This trailing arm carries one pair of a tracked robot's wheels and swings midway between two plates 10 mm apart; 3,600 are needed a year, for wet grit. From the pivot, with the wheels straight below: the M5 wheel bolt is 23.5 mm down; a 4 mm stop pin is 15 mm away, 53 degrees above rearward; a spring loop of 1.3 mm wire hooks in 13.5 mm away, 32 degrees above rearward. A bronze bush of 9.06 mm is pressed in at the pivot. The wheels may carry 130 N at the upper stop. When a kerb pushes the track in from the front, the arm must meet it before the track's 4 mm guide teeth touch the plates, which reach 5 mm from the pivot.

All the work lies in one plane, so the arm is flat: 3 mm 304 steel, cut by laser, with tangent webs between rounded eyes. It needs no paint, which the track would rub off.

The bending is greatest at the pivot, where 130 N x 23.5 mm = 3.1 N m. Counting only a 14 mm eye less its 9 mm hole, that gives 42 MPa.

The front of the eye bulges 3 mm, so its edge lies 10 mm from the pivot. A track pressed against it keeps its teeth 6 mm from the pivot, 1 mm off the plates.

The seats for bush and pin are cut small and reamed, to 9 mm and 3.98 mm, because both are press fits. The spring's hole is 2 mm, drilled and countersunk to 3 mm on both faces, so that no sharp edge notches the wire.

CAD program (CadQuery, mm):

```python
"""Arm."""

from math import acos, atan2, cos, degrees, dist, radians, sin
import cadquery as cq

PLATE = 3
AXLE_BORE = 5.2
ARM_LENGTH, ARM_TOP, HOOK_R = 23.5, 15, 13.5
PIVOT_EYE, AXLE_EYE, PIN_EYE, HOOK_EYE = 7, 5.5, 4, 2.8  # radii of the arm's outline
SKID = 3  # the eye bulges forward: a kerb presses the track on it, and the horns stay 1 off the plates
PIN_ANGLE, HOOK_ANGLE = 53, 32  # on the arm, with its wheel plumb under the pivot
STOP_PIN = (4, 16)
PIN_PRESS = 0.02
HOOK_HOLE, HOOK_MOUTH = 2, 3  # countersunk, so that no edge notches the spring's loop
BUSH_D = 9


def polar(centre, radius, angle):
    return centre[0] + radius * cos(radians(angle)), centre[1] + radius * sin(radians(angle))


def heading(a, b):
    return degrees(atan2(b[1] - a[1], b[0] - a[0]))


def lever(a, ra, b, rb):
    """Two circles and the web between their common tangents."""
    way, spread = heading(a, b), degrees(acos((ra - rb) / dist(a, b)))
    return (
        cq.Workplane("XY")
        .moveTo(*polar(a, ra, way - spread))
        .lineTo(*polar(b, rb, way - spread))
        .threePointArc(polar(b, rb, way), polar(b, rb, way + spread))
        .lineTo(*polar(a, ra, way + spread))
        .threePointArc(polar(a, ra, way + 180), polar(a, ra, way - spread))
        .close()
        .extrude(PLATE / 2, both=True)
    )


pivot, skid, axle = (0, 0), (-SKID, 0), (0, -ARM_LENGTH)
pin, hook = polar(pivot, ARM_TOP, PIN_ANGLE), polar(pivot, HOOK_R, HOOK_ANGLE)

arm = lever(pivot, PIVOT_EYE, axle, AXLE_EYE).union(lever(pivot, PIVOT_EYE, pin, PIN_EYE))
arm = arm.union(lever(skid, PIVOT_EYE, axle, AXLE_EYE)).union(lever(skid, PIVOT_EYE, pin, PIN_EYE))
arm = arm.union(lever(pivot, PIVOT_EYE, hook, HOOK_EYE)).union(lever(pin, PIN_EYE, hook, HOOK_EYE))

for d, centre in ((BUSH_D, pivot), (AXLE_BORE, axle), (STOP_PIN[0] - PIN_PRESS, pin)):
    arm = arm.faces(">Z").workplane(origin=(*centre, 0)).hole(d)
for side in ("<Z", ">Z"):
    arm = arm.faces(side).workplane(origin=(*hook, 0)).cskHole(HOOK_HOLE, HOOK_MOUTH, 90)

result = arm
```
